Please design the body of a 40 g indoor quadcopter, 30 a year. Datum: on its top face, midway between the controller's four screws, y rearward.

Motors stand on top at (±30.0, −32.7) and (±28.1, 27.9), leads inward. Each has three M1.4 holes on a 6.6 mm circle, one opposite the leads, and a shaft end below, 2 mm across and 0.9 mm long; it lifts 0.22 N. M2 screws hold the controller at (±18.0, 0), entering 4.6 mm, and (0, ±18.0), entering 4.0 mm. With the cell out, a USB plug with a 10.6 x 8.5 mm grip comes up at (0, 2.8). Canopy screws, M2, pass upward at (±27.6, 0).

The cell, 17 mm wide (17.5 worst), 7 thick, 38 long, slides in underneath from behind, held by a rubber band. Foam takes 4.2 mm above it and 2 mm ahead. Two power leads tie down at (0, 23.5). The craft lands on it, and often crashes.

Everything hangs on this part and it breaks first, so it should be one cheap piece. It is printed in PLA, deck down, so the arms bend along their layers.

The deck is a 1.6 mm kite-shaped ring with a cross bar and a spine. Each arm is two struts ending in a 12.2 mm motor pad. Thrust puts 0.22 N × 16 mm on a root 5.7 mm wide, about 1.5 MPa. A V-shaped leg stands under each arm.

The cradle is 17.8 mm wide, 0.3 more than the worst cell. Floor 1.2, cell 7, foam 4.2 and deck 1.6 make the 14 mm height. The cell rides on two runners and enters at a bevelled mouth; a button on each wall takes the band. The front cross bar rises 7 mm as an end wall, and the other two leave 11.8 mm between them for the USB plug.

The screw bosses are blind, with a 0.6 mm floor, so screws of the right length can't pierce the cell.

The part in CadQuery (millimetres):

```python
"""Frame. The origin is on the ground between the feet, 14 mm straight below the brief's datum."""

from math import acos, atan2, cos, degrees, hypot, radians, sin, sqrt
import cadquery as cq

DECK, PLATE = 14, 1.6  # height of the deck's top, and its thickness
SIDE, NOSE, TAIL, TIP = 32, 42, 29.2, 3.7  # the kite: side corner, both ends, half the width of an end
RING_W, BAR_W = 5.8, 5.4  # the ring; the cross bar and the spine
ARM_ROOT, ARM_L, ARM_W, PAD_D = 16.2, 16.6, 7.4, 12.2  # each arm leaves the ring squarely at x = ARM_ROOT
SLOT_FROM, SLOT_W_OUT, SLOT_W_IN = 6.2, 5.4, 1.8  # the slot between an arm's two struts
LEG_FROM, LEG_L, LEG_W, LEG_T, FOOT_W, FOOT_H = 5.5, 3.9, 9.2, 1.7, 2.2, 2.4  # the V under each arm
RAIL_GAP, RAIL_W = 17.2, 1.6  # the two rails that the cell's cradle hangs from
BAY_W, WALL_T, RUNG_T = 17.8, 1.2, 1.2  # the cradle takes a 701735 cell, 17 wide and 17.5 at most
RUNGS = ((-22.6, 2.2), (-5.5, 2.4), (9, 3))  # y and width. A Micro USB plug's 10.6 x 8.5 grip passes between the last two
BAY_FRONT, BAY_REAR = RUNGS[0][0] - RUNGS[0][1] / 2, RUNGS[-1][0] + RUNGS[-1][1] / 2
WINDOWS, WINDOW_Z, WINDOW_H, GUSSET = ((-13.8, 13), (0.9, 9.2)), 7.2, 7.2, 2  # in the cradle's walls: y and length, middle, height, corners
RUNNER_W, MOUTH, MOUTH_L = 2.6, 0.6, 1.6  # the cell slides on two runners, and in at a bevelled mouth
STOP_H = 7  # the first rung rises as a wall across the cell's whole end
BUTTON_D, BUTTON_L, BUTTON_HEAD_D, BUTTON_HEAD_T = 3, 1.8, 4.6, 0.8  # one on each wall, for the cell's band
BOSS_D, TIP_ROOM, BOSS_FLOOR = 4.2, 0.6, 0.6  # blind bosses under the deck keep the screws' tips from the cell
BRIDGE_SCREW_L = 18
BOARD_SCREW_L = 8
M2_PILOT = 1.7
M2_CLEAR = 2.3
CANOPY_SCREW_X = 27.6
USB_Y, USB_WAY_L, USB_WAY_W, USB_RIM = 2.8, 9.6, 4.6, 2.4  # the controller's Micro USB B socket looks down through the deck, and is reached with the cell slid out
TAIL_TIE_Y = 23.5
HOLE_SQUARE = 25.5
HOLE_R = HOLE_SQUARE / sqrt(2)
SPACER_BORE = 2.1
SPACER_L = 4
GROMMET_TOP = DECK + SPACER_L
BRIDGE_TOP = 27.4
MOTOR_PCD = 6.6
MOTOR_CLEAR = 1.6
RELIEF_D = 2.8
MOTOR_SCREW_ANGLES = (60, 180, 300)  # from the leads
ROTORS = {  # side, end, sense seen from above, where the blades stand
    "front left": (-1, -1, 1, 43),
    "front right": (1, -1, -1, 35),
    "rear left": (-1, 1, -1, 77),
    "rear right": (1, 1, 1, 52),
}
TIE_W = 2.5
TIE_T = 1
CELL_T = 7
CELL_Z = RUNG_T + CELL_T / 2
KITE = [(TIP, -NOSE), (SIDE, 0), (TIP, TAIL), (-TIP, TAIL), (-SIDE, 0), (-TIP, -NOSE)]
BOARD_HOLES = [(0, -HOLE_R), (0, HOLE_R), (-HOLE_R, 0), (HOLE_R, 0)]
SCREW_TIPS = [GROMMET_TOP - BOARD_SCREW_L] * 2 + [BRIDGE_TOP - BRIDGE_SCREW_L] * 2
BUTTON_Y = BAY_REAR - BUTTON_D / 2


def arm_place(side, end):
    """On the deck under a motor, with x along the arm toward the ring."""
    reach = NOSE if end < 0 else TAIL
    root = cq.Vector(side * ARM_ROOT, end * reach * (SIDE - ARM_ROOT) / (SIDE - TIP), DECK)
    out = cq.Vector(side * reach, end * (SIDE - TIP), 0).normalized()
    return cq.Location(root + out * ARM_L, cq.Vector(0, 0, 1), degrees(atan2(-out.y, -out.x)))


ARMS = [arm_place(side, end) for side, end, _, _ in ROTORS.values()]
MOTOR_HOLES = [(MOTOR_PCD / 2 * cos(radians(a)), MOTOR_PCD / 2 * sin(radians(a))) for a in MOTOR_SCREW_ANGLES]


def make_arm():
    """A motor pad, two struts and a V-shaped leg. The origin is on the deck under the motor."""
    touch = atan2(ARM_W / 2, ARM_L) + acos(PAD_D / 2 / hypot(ARM_L, ARM_W / 2))
    x, y = PAD_D / 2 * cos(touch), PAD_D / 2 * sin(touch)
    inner = LEG_W / 2 - LEG_T
    plate = (
        cq.Workplane("XY")
        .moveTo(x, -y)
        .lineTo(ARM_L, -ARM_W / 2)
        .lineTo(ARM_L + 1, 0)
        .lineTo(ARM_L, ARM_W / 2)
        .lineTo(x, y)
        .threePointArc((-PAD_D / 2, 0), (x, -y))
        .close()
        .polyline([(SLOT_FROM, -SLOT_W_OUT / 2), (ARM_L - 0.5, -SLOT_W_IN / 2), (ARM_L - 0.5, SLOT_W_IN / 2), (SLOT_FROM, SLOT_W_OUT / 2)])
        .close()
        .pushPoints([(0, 0)])
        .circle(RELIEF_D / 2)  # room for the shaft's keeper
        .pushPoints(MOTOR_HOLES)
        .circle(MOTOR_CLEAR / 2)
        .extrude(-PLATE)
    )
    leg = (
        cq.Workplane("YZ", origin=(LEG_FROM, 0, 0))
        .polyline([(-FOOT_W / 2, -DECK), (FOOT_W / 2, -DECK), (LEG_W / 2, -PLATE), (inner, -PLATE), (0, FOOT_H - DECK), (-inner, -PLATE), (-LEG_W / 2, -PLATE)])
        .close()
        .extrude(LEG_L)
    )
    return plate.union(leg)


def make_cradle():
    """Two walls, each with a runner and a button, two rungs and the end wall. It is open at the rear."""
    half, length, under = BAY_W / 2, BAY_REAR - BAY_FRONT, DECK - PLATE
    walls = (
        cq.Workplane("XY")
        .polyline([(half, BAY_FRONT), (half + WALL_T, BAY_FRONT), (half + WALL_T, BAY_REAR), (half + MOUTH, BAY_REAR), (half, BAY_REAR - MOUTH_L)])
        .close()
        .extrude(under)
    )
    for y, w in WINDOWS:
        window = (
            cq.Workplane("XY", origin=(0, y, WINDOW_Z))
            .box(SIDE, w, WINDOW_H, centered=(False, True, True))
            .edges("|X")
            .chamfer(GUSSET)
        )
        walls = walls.cut(window)
    runner = cq.Workplane("XY", origin=(half - RUNNER_W / 2, BAY_FRONT + length / 2, 0)).box(
        RUNNER_W, length - 2 * MOUTH_L, RUNG_T, centered=(True, True, False)
    )
    button = (
        cq.Workplane(cq.Plane(origin=(half + WALL_T, BUTTON_Y, CELL_Z), xDir=(0, 0, 1), normal=(1, 0, 0)))
        .circle(BUTTON_D / 2)
        .extrude(BUTTON_L)
        .faces(">X")
        .workplane()
        .circle(BUTTON_HEAD_D / 2)
        .extrude(BUTTON_HEAD_T)
    )
    walls = walls.union(runner).union(button).mirror("YZ", union=True)

    rungs = cq.Workplane("YZ")
    for (y, w), height in zip(RUNGS, (STOP_H, RUNG_T, RUNG_T)):
        rungs = rungs.moveTo(y, height / 2).rect(w, height)
    rungs = rungs.extrude(half + WALL_T, both=True)
    bevel = (
        cq.Workplane("YZ")
        .polyline([(BAY_REAR - MOUTH_L, RUNG_T), (BAY_REAR, RUNG_T - MOUTH), (BAY_REAR, RUNG_T)])
        .close()
        .extrude(half + WALL_T, both=True)
    )
    return walls.union(rungs.cut(bevel))


under = DECK - PLATE
arm, cradle = make_arm(), make_cradle()
level = cq.Workplane("XY", origin=(0, 0, under))

bays = (
    level.polyline(KITE)
    .close()
    .offset2D(-RING_W, "intersection")
    .extrude(PLATE)
    .cut(level.rect(2 * SIDE, BAR_W).extrude(PLATE))
    .cut(level.rect(BAR_W, 2 * NOSE).extrude(PLATE))
    .cut(level.rarray(RAIL_GAP + RAIL_W, 1, 2, 1).rect(RAIL_W, 2 * NOSE).extrude(PLATE))
)
# ways for the tail's cable tie
tie_x = (BAR_W + TIE_T + 0.4) / 2
tie_ways = (
    level.pushPoints([(-tie_x, TAIL_TIE_Y - 1), (tie_x, TAIL_TIE_Y - 1)])
    .rect(TIE_T + 0.4, TIE_W + 2.6)
    .extrude(PLATE)
)
usb_rim = (
    level.moveTo(0, USB_Y)
    .rect(USB_WAY_L + 2 * USB_RIM, USB_WAY_W + 2 * USB_RIM)
    .extrude(PLATE)
    .edges("|Z")
    .fillet(USB_RIM)
)
usb_way = level.moveTo(0, USB_Y).rect(USB_WAY_L, USB_WAY_W).extrude(PLATE).edges("|Z").fillet(1)
canopy_holes = level.rarray(2 * CANOPY_SCREW_X, 1, 2, 1).circle(M2_CLEAR / 2).extrude(PLATE)

frame = (
    level.polyline(KITE)
    .close()
    .extrude(PLATE)
    .cut(bays)
    .cut(tie_ways)
    .union(usb_rim)
    .cut(usb_way)
    .cut(canopy_holes)
)
for place in ARMS:
    frame = frame.union(cq.Workplane(obj=arm.val().moved(place)))
frame = frame.union(cradle)

for (x, y), tip in zip(BOARD_HOLES, SCREW_TIPS):
    boss = (
        cq.Workplane("XY", origin=(x, y, under))
        .circle(BOSS_D / 2)
        .extrude(-(under - tip + TIP_ROOM + BOSS_FLOOR))
        .faces("<Z")
        .edges()
        .chamfer(0.4)
    )
    frame = (
        frame.union(boss)
        .copyWorkplane(cq.Workplane("XY", origin=(0, 0, DECK)))
        .pushPoints([(x, y)])
        .cskHole(M2_PILOT, SPACER_BORE, 90, depth=DECK - tip + TIP_ROOM)
    )

result = frame
```
